The contacts in each pole of a 40.5 kV SF6 breaker are at line voltage, and an insulating rod must move them 96 mm from an earthed crank below. Its two steel end fittings, bored to suit the rod, have parallel eyes 750 mm apart; each begins to grip 36 mm from its eye, holds the rod over 50 mm with a 6 mm cross pin in the middle, and may be at most 32 mm thick. Closing pushes with an estimated 3 kN and opening pulls as hard, 6,000 times, while the rod stands in SF6 at 0.45 MPa gauge with traces of arc products and has to bear 95 kV for one minute and 185 kV on impulse; 900 are needed a year.

A long strut that insulates calls for glass fibres along its length. Pultruded rod has them, and only needs turning to length, chamfering and two cross holes.

The length follows from the eyes: 750 - 2 x 36 = 678 mm. Between the fittings 578 mm stay free, so an impulse of 185 kV means 0.32 kV/mm on average.

The diameter of 24 mm comes from buckling. With a modulus of about 35 GPa, π² x 35,000 x 16,290 / 750² = 10 kN, over three times the closing push. It also leaves the fittings 3.9 mm of wall within their 32 mm.

The 6 mm holes lie 25 mm from each end. They leave 309 mm², so 3 kN make 10 MPa there. The bond round the rod carries the load with 3,000 / (π x 24 x 50) = 0.8 MPa, and the pins secure it. Arc products can attack glass, so the rod's surface must prove itself in a long test.

The part in FreeCAD (millimetres):

```python
"""Pull rod."""

import FreeCAD as App
import Part
from FreeCAD import Vector

PULL_L, PULL_D, ROD_END_NECK, ROD_END_SOCKET, ROD_END_PIN = 750, 24, 36, 50, (6, 32)

length = PULL_L - 2 * ROD_END_NECK
lead = 1
reach = 60

# A shaft along z, chamfered at both ends
rod = Part.makeCylinder(PULL_D / 2, length)
rod = rod.makeChamfer(lead, [e for e in rod.Edges if isinstance(e.Curve, Part.Circle)])

# Holes right through the z axis, along y
for z in (ROD_END_SOCKET / 2, length - ROD_END_SOCKET / 2):
    rod = rod.cut(Part.makeCylinder(ROD_END_PIN[0] / 2, 2 * reach, Vector(0, -reach, z), Vector(0, 1, 0)))

result = rod
Part.show(result)
```
